One trailing wheel carries the tail of a 10 kg robotic mower over the lawn. It runs in a swivelling fork.

- Axle: a plain stainless pin of 8 mm, 34 mm above the ground.
- The fork's legs are 35.2 mm apart at the axle and 34.2 mm at the crown. The crown lies 38 mm above the axle.
- About 40 N when climbing, and up to 100 N when the mower is set down on its tail.
- Rolls at 0.33 m/s and swivels on the spot at every turn, without cutting into the turf.
- Mud, sand and water get in; nobody oils it.
- Quantity: 30,000 a year.

The wheel turns slowly under a small load, so it can run on the pin without a bearing. The bore is narrowest at its middle, so the pin bears on a short band there, not over the whole 34 mm hub. Wear of 0.05 mm widens this band to about 11 mm, over which 100 N gives 100 / (8 x 11) = 1.1 MPa; a new wheel is pressed harder until it has bedded in. The bore slides at about 40 mm/s. Moulded PP bears that, takes up no water and doesn't rust. The bore is 8.4 mm at its middle and a little wider at its ends, so grit can work its way out.

The 68 mm diameter follows from the axle's height and leaves 4 mm under the crown. The rim is 30 mm wide, to spread the load on soft ground. Its tread is crowned, so its edges don't dig in when the fork swivels.

Hub and rim are joined by a 3 mm web with six ribs, so no section is thick. The hub stands 2 mm proud of the rim at each side and keeps it off the legs. The mould parts on the middle plane.

The part in CadQuery (millimetres):

```python
"""Caster wheel. z runs along the axle, from the wheel's middle plane."""

import cadquery as cq

CASTER_R = 34
CASTER_W = 30

r, w = CASTER_R, CASTER_W / 2
half = [(4.2, 0), (4.35, w + 2), (6.8, w + 2), (7.1, 1.5), (r - 4.2, 1.5), (r - 4, w), (r - 2.2, w), (r - 0.4, 9)]
wheel = (
    cq.Workplane("XZ")
    .polyline(half + [(r, 0)] + [(x, -z) for x, z in half[:0:-1]])
    .close()
    .revolve(360, (0, 0, 0), (0, 1, 0))
    .edges(cq.selectors.RadiusNthSelector(-3))
    .fillet(0.8)
    .edges(cq.selectors.RadiusNthSelector(-2))
    .fillet(12)
)

# spokes, drafted both ways from the middle plane
x0, x1 = 6, r - 2.5
spoke = (
    cq.Workplane("XY", origin=((x0 + x1) / 2, 0, -9))
    .rect(x1 - x0, 1.6)
    .workplane(offset=9)
    .rect(x1 - x0 + 0.3, 1.9)
    .workplane(offset=9)
    .rect(x1 - x0, 1.6)
    .loft(ruled=True)
)
for k in range(6):
    wheel = wheel.union(spoke.rotate((0, 0, 0), (0, 0, 1), 60 * k))

result = wheel
```
